Design the block that holds the nod shaft of a desktop robot head between two neck plates.

- Datum: the shaft axis, midway between the plates.
- Plates: inner faces 25 mm apart. Each has a 13 mm hole on the axis and two 3.4 mm holes 14 mm either side of it, on one line.
- Bearings: two 688, 8 × 16 × 5 mm, one against each plate, with a loose ring between them.
- M3 screws come through both plates and reach up to 6.5 mm into the block.
- Load: a 475 g head. If the nod is driven into its stop, a pushrod loads the shaft with 58 N, 34 mm from the middle, and the stop adds 60 N the same way, 26 mm from the middle.
- One of those screws also holds a stop post, which takes about 60 N sideways up to 15 mm outside its plate.
- Dry, indoors. One needed a year.

The two bearings must share one axis, so I make both seats a single 16 H7 bore right through, finished in one pass. Two separate housings would depend on how the plates line up.

The worst bearing load is on the side of the pushrod: (58 × 44 + 60 × 36) / 20 = 236 N, with the bearings' middles 20 mm apart. A 4 mm wall round the bore, 24 mm outside, is ample in 6061-T6.

The block is 25 mm long, so it also sets the distance between the plates. Their 13 mm holes are smaller than the bearings and keep them in, so the bore needs no shoulder or circlip groove.

Two ears of 5 mm radius carry the screws. Each end has its own blind M3 holes, threaded 7.5 mm deep, which takes the 6.5 mm screws and leaves 4.5 mm of metal beside the bore. A 0.4 mm chamfer leads the bearings in.

The part in build123d (millimetres):

```python
"""Bearing support."""

import math
from build123d import *

PITCH = {2: 0.4, 3: 0.5, 4: 0.7, 6: 1}
DRILL_POINT = 118
TAP_DEPTH, TAP_DRILLED = 7.5, 9  # blind M3 holes
BEARING_D = 16
SUPPORT_D, SUPPORT_SCREWS, SUPPORT_EAR, SEAT_LEAD = 24, 28, 10, 0.4
FRAME_GAP = 25
SIDES = (1, -1)
CUT = Mode.SUBTRACT


def polar(length, angle, start=(0, 0)):
    return (start[0] + length * math.cos(math.radians(angle)), start[1] + length * math.sin(math.radians(angle)))


SUPPORT_TAPS = [(k * SUPPORT_SCREWS / 2, 0) for k in SIDES]


def rounded(corners):
    """A polygon through (x, y, corner radius)."""
    with BuildSketch() as outline:
        Polygon(*[c[:2] for c in corners], align=None)
        for x, y, r in corners:
            if r:
                fillet(outline.vertices().sort_by_distance((x, y, 0))[0], r)
    return outline.sketch if outline.face().normal_at().Z > 0 else Sketch([-outline.face()])


def turned(corners):
    """A solid of revolution about z through (radius, z, corner radius)."""
    section = rounded([(*c, 0)[:3] for c in corners])
    with BuildPart() as body:
        with BuildSketch(Plane.XZ):
            add(section)
        revolve(axis=Axis.Z)
    return body.part


def blind_hole(d, depth, m=None, thread=0):
    """A drilled hole down from z = 0 with the drill's point; with m, tapped so deep."""
    point = d / 2 / math.tan(math.radians(DRILL_POINT / 2))
    mouth = [(m / 2, 0), (m / 2, -thread), (d / 2, -thread)] if m else [(d / 2, 0)]
    return turned([(0, 0), *mouth, (d / 2, -depth), (0, -depth - point)])


def tapped_m3():
    return blind_hole(3 - PITCH[3], TAP_DRILLED, 3, TAP_DEPTH)


def support_outline():
    angle = math.degrees(math.acos((SUPPORT_D - SUPPORT_EAR) / SUPPORT_SCREWS))
    ear = (SUPPORT_SCREWS / 2, 0)
    a, b = polar(SUPPORT_D / 2, angle), polar(SUPPORT_EAR / 2, angle, ear)
    with BuildSketch() as oval:
        with BuildLine():
            for k in SIDES:
                ThreePointArc((k * b[0], -k * b[1]), (k * (ear[0] + SUPPORT_EAR / 2), 0), (k * b[0], k * b[1]))
                Line((k * b[0], k * b[1]), (k * a[0], k * a[1]))
                ThreePointArc((k * a[0], k * a[1]), (0, k * SUPPORT_D / 2), (-k * a[0], k * a[1]))
                Line((-k * a[0], k * a[1]), (-k * b[0], k * b[1]))
        make_face()
    return oval.sketch


outline, tapped = support_outline(), tapped_m3()
with BuildPart() as support:
    extrude(outline, amount=FRAME_GAP / 2, both=True)
    Hole(BEARING_D / 2)  # H7 for two 688 bearings
    chamfer(support.edges().filter_by(GeomType.CIRCLE).filter_by(lambda e: abs(e.radius - BEARING_D / 2) < 0.01), SEAT_LEAD)
    with Locations(*[Rot(a, 0, 0) * Pos(*at, FRAME_GAP / 2) for a in (0, 180) for at in SUPPORT_TAPS]):
        add(tapped, mode=CUT)

result = support.part
```
